Beside a robot's elbow the cable harness swings in a free loop and must be held where it returns to the gear case. This part carries the clamp that holds it.

1. It mounts on an upright machined face with two M5 threads 60 mm apart on a level line. The datum is the point midway between them, and the face reaches 50 mm or more from it all round.
2. The clamp needs a flat seat that faces down, 41 mm below the datum, with the clamp's middle 101 mm out from the machined face.
3. The clamp is 40 mm wide and is held by two M5 screws from below, 88 mm apart on a line parallel to the first pair. There is no access for nuts.
4. The harness pulls with up to 100 N, up or down.
5. Coolant mist; 1,000 a year.

One upright face and one level seat make an L, so this is a single fold in laser-cut S235 plate, powder coated afterwards.

The clamp's screws decide the thickness. With no room for nuts they need threads in the plate, and 6.35 mm gives M5 nearly eight turns. Strength follows easily: 100 N at 101 mm is 10.1 N m, which the foot carries across its two screw holes at about 15 MPa.

The width of 112 mm leaves 12 mm outside the clamp's screws. The foot reaches 14 mm above its own screws and lies flat for 27 mm below them. An upward pull pries over the shorter side, and each screw then sees 10.1 / 0.014 / 2 = 360 N, which is little for an M5. The inside bend radius is 8 mm, more than the plate's thickness, so the outside of the fold doesn't crack.

CAD program (build123d, mm):

```python
"""Elbow bracket. The origin is the datum; y points down, and z out from the machined face."""

import math
from typing import NamedTuple
from build123d import *

LEAD = 0.5  # lead-in chamfer
RAMP, RAMP_ANGLE = 3, 20  # the lead-in that an O-ring slides over
RAMP_RISE = RAMP * math.tan(math.radians(RAMP_ANGLE))
PITCH = {3: 0.5, 4: 0.7, 5: 0.8, 6: 1, 8: 1.25, 10: 1.5, 12: 1.75, 16: 2, 20: 2.5, 24: 3}
CLEAR = {3: 3.4, 4: 4.5, 5: 5.5, 6: 6.6, 8: 9, 10: 11, 12: 13.5, 16: 17.5, 20: 24}
CAP_HEAD = {3: (5.5, 2.5), 4: (7, 3), 5: (8.5, 4), 6: (10, 5), 8: (13, 6), 10: (16, 8), 12: (18, 10), 16: (24, 14), 20: (30, 17)}  # ISO 4762
WASHERS = {10: (10.5, 20, 2), 12: (13, 24, 2.5), 20: (21, 37, 3)}  # ISO 7089
WAY = {"+X": (1, 0, 0), "-X": (-1, 0, 0), "+Y": (0, 1, 0), "-Y": (0, -1, 0), "+Z": (0, 0, 1), "-Z": (0, 0, -1)}


def facing(way, x=0, y=0, z=0):
    """The plane through a point that looks one way; its own x is the part's x, or its z where it looks along x."""
    return Plane((x, y, z), x_dir=WAY["+Z" if "X" in way else "+X"], z_dir=WAY[way])


class Seat(NamedTuple):
    """A machined round face or bore, from its floor outward.

    kind: "face", "fit", "way" (bored to let a gear pass), "back" (cut from behind a flange) or "groove". ramp: an O-ring enters this fit."""
    floor: Plane
    d: float
    depth: float
    kind: str = "face"
    inner: float = 0
    ramp: bool = False


class Holes(NamedTuple):
    """Like holes, from a face inward. kind: "drill", "ream", "tap" or "flat" (a counterbore)."""
    face: Plane
    spots: list
    d: float
    depth: float
    kind: str = "drill"
    through: bool = True
    fine: float = 0

    def pitch(self):
        return self.fine or PITCH[self.d]


class Screws(NamedTuple):
    """Like screws. face: that of the tapped piece; grip: what they clamp, with any washer; wall: where the thread runs right through; fine: its pitch."""
    face: Plane
    spots: list
    d: int
    length: int
    grip: float
    wall: float = 0
    fine: float = 0
    washer: bool = False

    def clamped(self):
        return self.grip - (WASHERS[self.d][2] if self.washer else 0)

    def tapped(self):
        return Holes(self.face, self.spots, self.d, self.wall or math.ceil(self.length - self.grip + 1.5 * PITCH[self.d]), "tap", bool(self.wall), self.fine)

    def passed(self):
        return Holes(self.face.offset(self.clamped()), self.spots, CLEAR[self.d], self.clamped())

    def sunk(self, depth, d=0):
        return Holes(self.face.offset(self.clamped() + depth), self.spots, d or CAP_HEAD[self.d][0] + 1.5, depth, "flat", False)

    def seen_from(self, place):
        """The same screws in the coordinates of a piece that lies at place."""
        return self.moved(place.inverse())

    def moved(self, place):
        return self._replace(face=Plane(place * self.face.location))


CLAMP_T = 2.28
CLAMP_SCREWS = Screws(Plane.XY, [(44, 0), (-44, 0)], 5, 8, CLAMP_T)
BRACKET_T, BRACKET_DROP, BRACKET_REACH, BRACKET_HALF = 6.35, 38, 125, 56
BRACKET_SCREWS = Screws(Plane.XY, [(30, 0), (-30, 0)], 5, 12, BRACKET_T)


def outline(corners, plane=Plane.XY):
    """A sketch through corners (u, v) or (u, v, radius)."""
    with BuildSketch(plane) as sketch:
        Polygon(*[corner[:2] for corner in corners], align=None)
        for u, v, *radius in corners:
            if any(radius):
                fillet(sketch.vertices().sort_by_distance((u, v, 0))[0], radius[0])
    return sketch.sketch


def circles(d, spots=((0, 0),), plane=Plane.XY):
    with BuildSketch(plane) as sketch:
        with Locations(*spots):
            Circle(d / 2)
    return sketch.sketch


def rod(d, start, end, plane=Plane.XY, spots=((0, 0),), mode=Mode.ADD):
    return extrude(circles(d, spots, plane.offset(start)), end - start, dir=plane.z_dir, mode=mode)


def turn(rows, plane=Plane.XY, mode=Mode.ADD):
    """Revolves a half section of rows (diameter, z) or (diameter, z, radius) about the plane's normal."""
    section = outline([(d / 2, *rest) for d, *rest in rows], Plane(plane.origin, plane.x_dir, -plane.y_dir))
    return revolve(section, Axis(plane.origin, plane.z_dir), mode=mode)


def machine(cuts):
    """Cuts seats and holes."""
    for cut in cuts:
        if isinstance(cut, Seat):
            length, rise = (RAMP, RAMP_RISE) if cut.ramp else (LEAD, LEAD)
            mouth = [(cut.d, cut.depth - length), (cut.d + 2 * rise, cut.depth)] if cut.kind == "fit" else [(cut.d, cut.depth)]
            turn([(cut.inner, 0), (cut.d, 0), *mouth, (cut.inner, cut.depth)], cut.floor, Mode.SUBTRACT)
        else:
            rod(cut.d, -cut.depth, 0, cut.face, cut.spots, Mode.SUBTRACT)
            if cut.kind == "tap" and not cut.through:
                rod(cut.d - cut.pitch(), -cut.depth - 1.5 * cut.pitch(), -cut.depth, cut.face, cut.spots, Mode.SUBTRACT)


def strip(path, thickness, radius, plane):
    """The edge of a bent sheet whose middle runs through path."""
    with BuildSketch(plane) as sketch:
        with BuildLine():
            FilletPolyline(*path, radius=radius + thickness / 2)
        trace(line_width=thickness)
    return sketch.sketch


BRACKET_BEND = 8
BRACKET_PATH = [(-14, BRACKET_T / 2), (BRACKET_DROP, BRACKET_T / 2), (BRACKET_DROP, BRACKET_REACH)]
CLAMP_ON_BRACKET = facing("+Y", 0, BRACKET_DROP + BRACKET_T / 2, BRACKET_REACH - 24).location
BRACKET_TAPS = [CLAMP_SCREWS._replace(wall=BRACKET_T).moved(CLAMP_ON_BRACKET).tapped()]

with BuildPart() as bracket:
    extrude(strip(BRACKET_PATH, BRACKET_T, BRACKET_BEND, Plane.YZ), BRACKET_HALF, both=True)
    machine([BRACKET_SCREWS.passed(), *BRACKET_TAPS])

result = bracket.part
```
